A small screw actuator in a robot finger drive ends in a nose, 8.4 mm wide and reaching from 4.4 mm below the rod's axis to 6.4 mm above it. The part closes that nose and holds a bronze bush for the 5 mm rod. The bush is 6.03 mm outside, with a 7 mm flange that sits in the nose's end. The nose has pilot holes for M1 screws, with heads 1.7 by 0.6 mm, at x ±3.1 and y -3.3 and 5.3 from the axis. A fixed bracket stands 2.6 mm in front of the nose and supports the bush's front end; it takes most of the rod's side load of up to 33 N. Nothing may touch that bracket or stand outside the nose's outline. With four such actuators in a hand, 4,000 are needed a year.

There are 2.6 mm between nose and bracket, so the cap is a plate 2.2 mm thick with the nose's own outline, which leaves 0.4 mm free. It is milled from 6061: the bush needs a true seat, and a moulded plate this thin would relax under a press fit.

The seat is reamed to 6 mm, which gives the bush 0.03 mm of interference. About 1.2 mm of metal stays between the seat and the cap's sides.

Screw heads on the front face would foul the bracket. Each corner is therefore cut down by 0.8 mm, and the 0.6 mm heads lie below the face on 1.4 mm of metal. The corner cuts are open to the outside, so one small cutter reaches them all. The screw holes are 1.1 mm, leaving the bush's flange, not the screws, to centre the cap.

The model, in CadQuery:

```python
"""Guide cap. Z runs forward along the rod's axis from the rear face of the actuator's case; the nose ends at z = 53.8."""

import math
import cadquery as cq

LEAD_IN = 0.3
STROKE = 10
NUT_LENGTH = 4.4
NUT_GAP = 0.2
BEARING_W = 3.5
SPACER_T = 1.6
COLLAR_T = 0.8
SHIM_T = 0.3
COLLAR_Z = SPACER_T + BEARING_W
SHIM_Z = COLLAR_Z + COLLAR_T + BEARING_W
NUT_HOME = SHIM_Z + SHIM_T + NUT_GAP
SCREW_LENGTH = NUT_HOME + STROKE + NUT_LENGTH
CAP_SPIGOT = 0.8
NOSE_HALF = 4.2
NOSE_Y = (-4.4, 6.4)
NOSE_R = 1.2
NOSE_BUSH_D = 6
BEARING_Z = 28.5
CASE_LENGTH = 56
NOSE_END = BEARING_Z + SCREW_LENGTH + NUT_GAP + CAP_SPIGOT
CAP_CLEAR = 1.1
CAP_NOTCH = 0.8
NOSE_SCREWS = [(s * 3.1, y) for y in (-3.3, 5.3) for s in (-1, 1)]

thickness = CASE_LENGTH - NOSE_END

notches = (
    cq.Workplane("XY", origin=(0, 0, CASE_LENGTH - CAP_NOTCH))
    .pushPoints([(x + math.copysign(1, x), y + math.copysign(1, y)) for x, y in NOSE_SCREWS])
    .rect(4, 4)
    .extrude(CAP_NOTCH)
    .edges("|Z")
    .fillet(1.1)
)

result = (
    cq.Workplane("XY", origin=(0, 0, NOSE_END))
    .moveTo(0, sum(NOSE_Y) / 2)
    .rect(2 * NOSE_HALF, NOSE_Y[1] - NOSE_Y[0])
    .extrude(thickness)
    .edges("|Z")
    .fillet(NOSE_R)
    .cut(notches)
    .pushPoints([(0, 0)])
    .circle(NOSE_BUSH_D / 2)
    .cutBlind(thickness)
    .faces("<Z")
    .edges(cq.selectors.RadiusNthSelector(-1))
    .chamfer(LEAD_IN)
    .pushPoints(NOSE_SCREWS)
    .circle(CAP_CLEAR / 2)
    .cutBlind(thickness)
)
```
